A skin sensor in an arm socket hangs from a flat steel spring. This lid closes the sensor's tub and joins it to the spring. z points away from the skin.

1. Tub: 22 x 38 mm with 5 mm corners, rim at z 9; inside 19.2 x 35.2 mm with 3.6 mm corners. The lid is glued on.
2. Potting inside the tub reaches z 8.1.
3. Spring: a leaf 0.4 mm thick with its underside at z 12.3, held to the lid by one 2.2 x 4.5 mm tapping screw at the centre. The sensor must be able to rock a little.
4. The leaf's fixed ends, also at z 12.3, overhang the lid and must stop the sensor after about 2 mm of outward travel.
5. Force: about 4 N in use, more at the stop. Sweat and body warmth.
6. Make 600 a year, two to an arm.

Travel sets the thickness. The stop faces are at z 12.3 and the rim at z 9, so a 1.2 mm plate ends at z 10.2 and leaves 2.1 mm to move.

One boss in the middle meets the leaf. It is only 5.2 mm across, so the sensor can rock on it and follow the limb. The screw needs about 4 mm of thread, more than the plate has. The boss therefore runs through the lid, from z 12.3 down to the potting at z 8.1, and rests on it. Its 1.7 mm hole leaves 1.75 mm of wall.

Under the plate a step 0.5 mm deep drops into the tub with 0.15 mm of clearance each side, and centres the lid while the glue sets. The upper edge is chamfered by 0.4 mm. PA12 powder printing makes boss and plate in one, takes a tapping screw well and needs no mould.

CAD program (CadQuery, mm):

```python
"""Sensor cover."""

import cadquery as cq

SMALL_PILOT = 1.7
SENSOR = (22, 38)
SENSOR_Z = (1.6, 9)
SENSOR_WALL = 1.4
STRAP_Z = 12.3
SENSOR_BOSS = 5.2
POTTING_TOP = 8.1  # top of the potting in the tub, which the boss rests on

lid = (
    cq.Workplane("XY", origin=(0, 0, SENSOR_Z[1]))
    .rect(*SENSOR)
    .extrude(1.2)
    .edges("|Z")
    .fillet(5)
    .faces(">Z")
    .edges()
    .chamfer(0.4)
)
lip = (
    cq.Workplane("XY", origin=(0, 0, SENSOR_Z[1]))
    .rect(SENSOR[0] - 2 * SENSOR_WALL - 0.3, SENSOR[1] - 2 * SENSOR_WALL - 0.3)
    .extrude(-0.5)
    .edges("|Z")
    .fillet(5 - SENSOR_WALL)
)
# the boss that it hangs and rocks on
boss = (
    cq.Workplane("XY", origin=(0, 0, POTTING_TOP))
    .circle(SENSOR_BOSS / 2)
    .extrude(STRAP_Z - POTTING_TOP)
)

result = (
    lid.union(lip)
    .union(boss)
    .faces(">Z")
    .workplane(origin=(0, 0, STRAP_Z))
    .hole(SMALL_PILOT, 5)
)
```
